The top of a kettle's lid is what the buyer sees first, and it should match a brushed stainless jug. Design the outer skin only. A plastic part 2 mm thick will be moulded to follow its inner face and can have grooves and slots wherever the skin needs them.

Heights are from the collar on which the lid rests, positions from the lid's axis. The skin's edge may reach a radius of about 47 mm, and 48 mm at the rear, inside a plastic rim. An oval button cup, 29.5 x 20.1 mm and longer fore and aft, passes upright through the centre, where the skin should be about 18 mm up. The cup has a rim that lies on the skin and reaches at least 0.8 mm past the cup all round. The hinge arm leaves at the rear, 22 mm wide with its top at 3.5 mm, and must fit beneath skin and plastic.

No sharp edge may be within reach, and no fastener may show. It gets steam below, fingers above, and wiping. 200,000 a year.

To match the jug it is stainless 304, 0.5 mm thick, drawn from a disc and brushed.

The form is a shallow dome that falls about 15 mm to its edge, so it draws in one stage and has no undercut. A plain dome would be only about 2 mm above the collar at the rear, lower than the hinge arm. A ridge therefore runs back level from the crown and gives the arm its room.

The edge turns down with a 1.5 mm radius and ends in a groove of the plastic, out of reach. Three tabs, 6 mm wide, are left at the front and both sides when the edge is trimmed. They pass through the plastic and fold about 2 mm under it, so nothing shows while the lid is shut and no glue has to survive steam. With the lid open, nothing covers the tabs from below: they show, and their cut edges can be touched, which would be sharp as trimmed. The trimmed skin is therefore tumbled with ceramic chips until the tabs' edges and corners are rounded by at least 0.1 mm, and only then brushed, which also clears the chips' marks from the dome. The drawing calls for this rounding, and the tabs are folded after it.

The centre hole is 29.6 x 20.2 mm, a close fit round the button's cup, whose rim covers the hole's cut edge.

The model, in CadQuery:

```python
"""Lid skin. Heights are from the table under the kettle: the collar's top is at z = 213.4. The front is at +x."""

from math import exp, hypot, sqrt
import cadquery as cq

SHEET = 0.5
CROWN_Z = 231.6
DOME_R = 79
RIDGE_W = 19
LID_R = 49.5
LID_TAIL = 3.5
TAIL_R = 30
RIM_W = 2.8
BUTTON_A = 13.3
BUTTON_B = 8.6
BUTTON_Z = 235.8
CARRIER_T = 2
TRAY_Z = 199
SKIN_EDGE, SKIN_TABS, SKIN_TAB_W, SKIN_TAB_L = 1.5, (-90, 0, 90), 6, 5.8
LID_HOLE = 1.5
CUP_Z = 216


def dome(x, y):
    """Height of the lid: a dome, with a ridge that runs back to the handle."""
    sag = lambda r: r * r / (2 * DOME_R) + r ** 4 / (8 * DOME_R ** 3)
    ridge = sag(x) * exp(-abs(y / RIDGE_W) ** 3) if x < 0 else 0
    return CROWN_Z - sag(hypot(x, y)) + ridge


def under_dome(depth=0.0):
    """All that lies deeper than depth under the lid's outer face."""
    def point(x, y):
        normal = cq.Vector(dome(x - 0.5, y) - dome(x + 0.5, y), dome(x, y - 0.5) - dome(x, y + 0.5), 1).normalized()
        return cq.Vector(x, y, dome(x, y)) - normal * depth
    ribs = [
        cq.Edge.makeSpline([point(x, y) for y in range(-57, 58, 6)], parameters=list(range(20)))
        for x in range(-60, 61, 10)
    ]
    loft = cq.Solid.makeLoft([cq.Wire.assembleEdges([rib]) for rib in ribs])
    face = cq.Workplane(obj=loft).faces("%BSPLINE").val()
    return cq.Solid.extrudeLinear(face, cq.Vector(0, 0, -90))


def lid_plan(grow=0.0, tail=LID_TAIL):
    """The lid's egg-shaped outline, as a tall prism."""
    back = LID_R + tail - TAIL_R
    c = (LID_R - TAIL_R) / back
    s, big, small = sqrt(1 - c * c), LID_R + grow, TAIL_R + grow
    z = 190
    front = cq.Edge.makeThreePointArc(
        cq.Vector(-big * c, big * s, z), cq.Vector(big, 0, z), cq.Vector(-big * c, -big * s, z)
    )
    tail = cq.Edge.makeThreePointArc(
        cq.Vector(-back - small * c, -small * s, z),
        cq.Vector(-back - small, 0, z),
        cq.Vector(-back - small * c, small * s, z),
    )
    sides = [
        cq.Edge.makeLine(front.endPoint(), tail.startPoint()),
        cq.Edge.makeLine(tail.endPoint(), front.startPoint()),
    ]
    outline = cq.Wire.combine([front, tail, *sides])[0]
    return cq.Workplane(obj=cq.Solid.extrudeLinear(outline, [], cq.Vector(0, 0, 60)))


def oval(grow, low, high):
    """The button's outline, grown by grow, from height low to high."""
    return (
        cq.Workplane("XY", origin=(0, 0, low))
        .ellipse(BUTTON_A + grow, BUTTON_B + grow)
        .extrude(high - low)
    )


def skin_form(inset=0.0):
    """The solid within the lid's skin, less inset; its edge is turned down."""
    return (
        lid_plan(-RIM_W - inset, 1.5)
        .intersect(under_dome(inset))
        .faces(">Z")
        .edges()
        .fillet(SKIN_EDGE - inset)
    )


def tab_rooms(inner, outer, wide):
    """Upright blocks at the skin's tabs, from inner to outer of its edge."""
    edge = LID_R - RIM_W
    block = cq.Workplane("XY", origin=(edge + inner, 0, TRAY_Z)).box(
        outer - inner, wide, CROWN_Z - TRAY_Z, centered=(False, True, False)
    )
    return [block.rotate((0, 0, 0), (0, 0, 1), angle) for angle in SKIN_TABS]


def under_edge():
    """All that lies under the skin's edge, which is trimmed from the side."""
    rim = lid_plan(-RIM_W - SHEET, 1.5).faces("<Z").val().outerWire()
    points = sorted(
        (p.x, dome(p.x, p.y) - SKIN_EDGE)
        for p in rim.positions([k / 100 for k in range(100)])
        if p.y > 0 and p.x < -20
    )
    return (
        cq.Workplane("XZ")
        .spline(points)
        .lineTo(60, points[-1][1])
        .lineTo(60, TRAY_Z)
        .lineTo(-60, TRAY_Z)
        .lineTo(-60, points[0][1])
        .close()
        .extrude(60, both=True)
    )


folded = True

back = SHEET + CARRIER_T

trim = under_edge()
for room in tab_rooms(-3, 1, SKIN_TAB_W):
    trim = trim.cut(room)

# the tabs' cut edges are drawn square; tumbling rounds them by at least 0.1 mm
# before they are folded, the tabs end at this height
tab_end = dome(LID_R - RIM_W, 0) - SKIN_TAB_L
above = cq.Workplane("XY", origin=(0, 0, tab_end)).box(120, 120, 60, centered=(True, True, False))

result = (
    skin_form()
    .cut(skin_form(SHEET))
    .cut(trim)
    .cut(oval(LID_HOLE, CUP_Z, BUTTON_Z))
    .intersect(above)
)

if folded:
    carrier = under_dome(back)
    for room in tab_rooms(-2.3, -0.2, SKIN_TAB_W):
        result = result.union(room.intersect(carrier))
    result = result.cut(under_dome(back + SHEET))
```
